In a two-axis thumb stick, this part swings up and down and carries the stick's hub, which swings sideways. 80,000 a year; the same part serves friction-held and self-centring sticks.

Datum: its axis x at the middle; y across; z toward the pilot.
- ABS bearings: 4.2 mm bores, from |x| 15.1 to 16.8.
- Hub: 7.4 mm diameter, 7 mm long, with 4 mm journals along y out to 5.5 mm. Its 6.4 mm neck must stop at ±25°.
- A cap closes the hub's bearings at z = 0: 1.7 mm screws at (±11.3, 0), 1.84 mm locating holes at (±11, 4.5), end notches 6.3 mm wide that reach in to |x| 13.35.
- Centring lever: flat face at z = 0, x −17.15 to −21.85, in a trough from −16.8 to −22.2, pivoted at y −11, sprung upward. It must resist alike both ways.
- Friction leaf: 3 mm wide at x 18.8, flat at z −10.4, to be bowed 0.6 mm; 24 N.
- Potentiometer rotor: x 20.9 to 23.1, bore 3.64 mm, flat 1.32 mm from the axis; no lost motion.

It runs dry in ABS bearings and under a steel leaf, so it is nylon, which slides well on both. Moulding brings journals, cam, drum and shaft into one piece.

The body is a half cylinder of 13 mm radius and 29.4 mm length, with a 1.4 mm wall. The hub's neck passes a 6.8 mm slot whose ends slope so that they stop it at 25°.

The cam's corners lie 2.75 and 5.5 mm from the axis. Seen from the lever's pivot they are at 8.25 and 16.5 mm, so near the centre each turns the lever by a third of the cradle's own turn, and there the stick feels the same both ways. At 25° the far corner turns the lever a fifth faster than the near one, so the stick resists about a fifth more toward +y, and as drawn the cam misses the need to resist alike. Before the part is made, the cam must run on to y −3.25, with its lower edge there rounded to 0.5 mm, so that its flat still ends 2.75 mm from the axis. The contact then rolls outward round that edge: at 25° the lever turns 0.32 times as fast as the cradle, against 0.33 times at the far corner, and all the way the two sides stay within a twentieth of each other.

A half drum of 11.1 mm radius reaches 0.7 mm past the flat leaf. The leaf lifts the 4 mm journals by 0.1 mm in their 4.2 mm bores, which leaves it bowed by 0.6 mm, and it presses with 24 N. With a radius of 11 mm it would be bowed by only 0.5 mm and press with 20 N. The leaf's 24 N bends the journals, so the end walls run on below them as 1.2 mm lugs, through the cap's notches, and hold them all round. The potentiometer's shaft is 3.69 mm, 0.05 mm tight, so the reading has no play.

CAD program (CadQuery, mm):

```python
"""Cradle."""

import math
import cadquery as cq

DRAFT = 1.0  # plastics
EDGE_BREAK = 0.3
STICK_SWING = 25
CRADLE_R = 13
CRADLE_HALF = 14.7
CRADLE_WALL = 1.4
JOURNAL_D, POT_BORE, POT_FLAT, POT_SIZE = 4, 3.64, 1.32, (11, 2.2)
LUG_D = 6
LUG_THICK = 1.2
POT_PRESS = 0.05
HUB_HALF = 3.5
NECK_D = 6.4
INNER_LANE, OUTER_LANE, LANE = 5.4, 16.8, 5.4  # where the levers lie
OUTER_POT = 20.9
BRAKE_R = 11.1  # it bows the leaf by 0.6 after the journals have lifted 0.1 in their bores
CAM_FAR = 5.5
LEVER_PIVOT = -11
CAM_NEAR = CAM_FAR * LEVER_PIVOT / (LEVER_PIVOT - 2 * CAM_FAR)  # near the centre both corners move the lever alike
LEAF_X = 18.8
LEAF_WIDTH = 3
CAP_SCREW_X = 11.3
CAP_DOWEL = (11, 4.5)
CAP_DOWEL_D = 1.7


def tan(degrees):
    return math.tan(math.radians(degrees))


def block(x, y, width, height, z0, z1, draft=DRAFT):
    """A prism from z0 that narrows toward z1, upward or downward."""
    plane = cq.Plane(origin=(x, y, z0), xDir=(1, 0, 0), normal=(0, 0, 1 if z1 > z0 else -1))
    return cq.Workplane(plane).rect(width, height).extrude(abs(z1 - z0), taper=draft)


def dowel(x, y, z, d, length):
    """A moulded peg that points down from z, with a cone that finds its hole."""
    return (
        cq.Workplane("XZ", origin=(x, y, z))
        .polyline([(0, 0), (d / 2, 0), (d / 2, 0.8 - length), (d / 2 - 0.4, -length), (0, -length)])
        .close()
        .revolve(360, (0, 0, 0), (0, 1, 0))
    )


LEFT, RIGHT = -1, 1
SIDES = (LEFT, RIGHT)


def along_x(x0, x1, d):
    return cq.Workplane(obj=cq.Solid.makeCylinder(d / 2, x1 - x0, cq.Vector(x0, 0, 0), cq.Vector(1, 0, 0)))


def cradle_room():
    inside = CRADLE_R - CRADLE_WALL
    room = along_x(-CRADLE_HALF, CRADLE_HALF, 2 * inside)
    room = room.intersect(block(0, 0, 2 * (CRADLE_HALF - CRADLE_WALL), 40, 0, CRADLE_R))
    for end in SIDES:
        room = room.cut(block(0, end * (HUB_HALF + INNER_LANE + 0.1) / 2, 40, INNER_LANE - HUB_HALF, CRADLE_R, 0, 0.5))  # walls for the hub's journals
    for end in SIDES:
        room = room.cut(block(end * (CAP_SCREW_X + 0.6), 0, 5, 3.8, CRADLE_R, 0, 0.5))
    for end in SIDES:
        screw_hole = cq.Solid.makeCone(0.7, 0.7 - 10.5 * tan(0.6), 10.5, cq.Vector(end * CAP_SCREW_X, 0, 0))
        room = room.union(cq.Workplane(obj=screw_hole))
    return room.union(along_x(-INNER_LANE - 1, INNER_LANE + 1, JOURNAL_D + 0.2).rotate((0, 0, 0), (0, 0, 1), 90))


def cradle_slot():
    """Its ends stop the stick."""
    foot, lean = NECK_D / 2 * math.cos(math.radians(DRAFT)) / math.cos(math.radians(STICK_SWING - DRAFT)), tan(STICK_SWING - DRAFT)
    return (
        cq.Workplane("XY", origin=(0, 0, 10))
        .rect(2 * (foot + 10 * lean), NECK_D + 0.4)
        .workplane(offset=7)
        .rect(2 * (foot + 17 * lean), NECK_D + 0.4 + 7 * 0.02)
        .loft(ruled=True)
    )


cradle = along_x(-CRADLE_HALF - 1, CRADLE_HALF + 1, 2 * CRADLE_R)
crown = (
    cq.Workplane("XY")
    .moveTo(-CRADLE_HALF - 1, 0)
    .lineTo(-CRADLE_HALF - 1, CRADLE_R + 0.1)
    .spline([(0, CRADLE_R + 1.6), (CRADLE_HALF + 1, CRADLE_R + 0.1)], includeCurrent=True)
    .lineTo(CRADLE_HALF + 1, 0)
    .close()
    .revolve(360, (0, 0, 0), (1, 0, 0))
)
cradle = cradle.union(crown.intersect(block(0, 0, 40, 13, 5, 16, 4)))  # raised band round the slot
cradle = cradle.intersect(block(0, 0, 2 * CRADLE_HALF, 40, 0, 16))
cradle = cradle.cut(cradle_room()).cut(cradle_slot())

# lugs that carry the journals all round
lug = along_x(CRADLE_HALF - LUG_THICK, CRADLE_HALF + 1, LUG_D).intersect(
    block(CRADLE_HALF - LUG_THICK / 2, 0, LUG_THICK, 2 * LUG_D, 0, -LUG_D)
)
cradle = cradle.union(lug).union(lug.mirror("YZ"))

# Journals along x from the body's ends: the centring cam at one, the potentiometer's flatted shaft at the other.
cradle = cradle.union(along_x(-OUTER_LANE - 0.2, -CRADLE_HALF + 0.5, JOURNAL_D))
cradle = cradle.union(along_x(CRADLE_HALF - 0.5, OUTER_POT - 0.2, JOURNAL_D))
cam = cq.Workplane("XY", origin=(-OUTER_LANE - LANE + 0.7, -CAM_NEAR, 0)).box(
    LANE - 0.7 - 0.19, CAM_NEAR + CAM_FAR, 2.2, centered=False
)
shaft = (
    along_x(OUTER_POT - 0.3, OUTER_POT + POT_SIZE[1] + 0.1, POT_BORE + POT_PRESS)
    .intersect(block(15, 0, 30, 10, POT_FLAT + POT_PRESS / 2, -5, 0))
    .faces(">X")
    .edges()
    .chamfer(EDGE_BREAK)
)
cradle = cradle.union(cam).union(shaft)

# half drum for the friction leaf
drum = along_x(OUTER_LANE, OUTER_POT, 2 * BRAKE_R).intersect(
    block(LEAF_X, 0, LEAF_WIDTH + 0.2, 3 * BRAKE_R, 0, -BRAKE_R - 1, 0.6)
)
cradle = cradle.union(drum)

for end in SIDES:
    cradle = cradle.union(dowel(end * CAP_DOWEL[0], CAP_DOWEL[1], 0, CAP_DOWEL_D, 1.6))

result = cradle
```
